Two steered wheels sit side by side in a fork at the back of a 2.05 t machine, and this part carries them.

- The fork legs are 12.7 mm thick with inner faces 166 mm apart, and have 30 mm bores.
- Each wheel has ball bearings of 30 mm bore in a hub 82.5 mm wide.
- The pair carries 15 kN with no load on the machine; allow double for kerbs.
- A 13 mm screw head stands on one leg's outer face, 22.7 mm above the bore's axis, and can be used to stop rotation.
- It must come out with hand tools to change a wheel.
- Wet floors and road dirt. 150 a year.

Each wheel puts 7.5 kN about 48 mm from the middle of its leg, so the bending moment is 360 N·m. On a 30 mm shaft that makes 136 MPa, or 272 over a kerb. Hardened and ground 42CrMo4 has plenty in hand, and its surface resists fretting under the bearing rings. Zinc plating keeps off rust; the hardened shaft is baked at about 200 °C straight after it, to drive out hydrogen that could crack the steel.

The shaft is turned to 29.95 mm so that it slides through legs and bearings by hand. It is 191.4 mm long under the head, flush with the far leg.

The head is 40 mm across and 8 mm thick, with 4 mm milled off one side. That flat lies 16 mm from the axis, 0.2 mm from the screw head, so the shaft cannot turn in the fork. The other end is tapped M8, 18 mm deep, for a cap that keeps it in.

CAD program (CadQuery, mm):

```python
"""Rear axle."""

import math
import cadquery as cq


def tan(degrees):
    return math.tan(math.radians(degrees))


T13 = 12.7
PIN_PLAY = 0.05  # in the bores of legs and bearings
PIN_HEAD = {30: 40, 40: 60, 50: 60}
PIN_FLAT = 4  # taken off the head
PIN_HEAD_T = 8
PIN_TAP_DEPTH = 18
FORK_GAP = 83
REAR_AXLE = (30, 2 * (FORK_GAP + T13))


def turned(*profile):
    return cq.Workplane("XZ").polyline(profile).close().revolve(360, (0, 0, 0), (0, 1, 0))


def blind(d, depth, pitch):
    """A tapped hole from the origin along z, with the tap drill's run-on and point."""
    core, drilled = (d - pitch) / 2, depth + 3 * pitch
    return turned((0, 0), (d / 2, 0), (d / 2, depth), (core, depth), (core, drilled), (0, drilled + core / tan(59)))


def make_pin(d, length):
    """Along z from its tapped end; the head stands beyond the length."""
    r, head = (d - PIN_PLAY) / 2, PIN_HEAD[d] / 2
    pin = turned(
        (0, 0),
        (r - 1, 0),
        (r, 1),
        (r, length),
        (head, length),
        (head, length + PIN_HEAD_T - 1),
        (head - 1, length + PIN_HEAD_T),
        (0, length + PIN_HEAD_T),
    )
    flat = (
        cq.Workplane("XY", origin=(head, 0, length))
        .rect(2 * PIN_FLAT, 2 * head)
        .extrude(PIN_HEAD_T)
    )
    return pin.cut(blind(8, PIN_TAP_DEPTH, 1.25)).cut(flat)


result = make_pin(*REAR_AXLE)
```
